Type data for a small gear reducer must be readable on its blackened steel body, a cylinder of 40 mm diameter, and take at least 25 × 15 mm of print. It goes on top, midway between two countersunk screws that lie 21.5 mm apart along the axis, and may lap their 6 mm countersinks by at most 1 mm; the body gets warm and is touched with oily hands, and 1,800 are needed a year.

Print of 25 × 15 mm leaves little margin between the screws: the free length is 21.5 − 6 = 15.5 mm. I make the label 17 mm long, so it laps each countersink by 0.75 mm, inside the allowance. The price is that it must be peeled off before those two screws are taken out.

Round the body it measures 30 mm, which covers about 86 degrees, so all of it can be read from above. Self-adhesive polyester film, 0.1 mm thick, bends easily to the 20 mm radius and stands oil. It is laser-cut flat and curved on as it is stuck down. The corners are rounded to 2 mm, because sharp ones lift first on a curved surface.

The part in OpenSCAD (millimetres):

```openscad
// Label. Blank self-adhesive type label, wrapped on the ring body; z = 0 is its middle.

$fn = 360;

RING_D = 40;
LABEL_W = 30;
LABEL_L = 17;
LABEL_T = 0.1;
LABEL_R = 2;
LABEL_WRAP = 2 * LABEL_W / (RING_D + LABEL_T) * 180 / PI;

eps = 0.01;

// Waste outside one rounded corner, along the radial edge at the label's end
module corner() {
    rotate([0, 0, 90 - LABEL_WRAP / 2])
        translate([RING_D / 2 - 1, 0, 0])
            rotate([90, 0, 90])
                linear_extrude(LABEL_T + 2)
                    translate([0, LABEL_L / 2 - LABEL_R])
                        difference() {
                            translate([-eps, 0])
                                square(LABEL_R + eps);
                            translate([LABEL_R, 0])
                                circle(LABEL_R);
                        }
}

module label() {
    difference() {
        rotate([0, 0, 90 - LABEL_WRAP / 2])
            rotate_extrude(angle = LABEL_WRAP)
                translate([RING_D / 2, -LABEL_L / 2])
                    square([LABEL_T, LABEL_L]);
        for (x = [0, 1], z = [0, 1])
            mirror([x, 0, 0])
                mirror([0, 0, z])
                    corner();
    }
}

label();
```
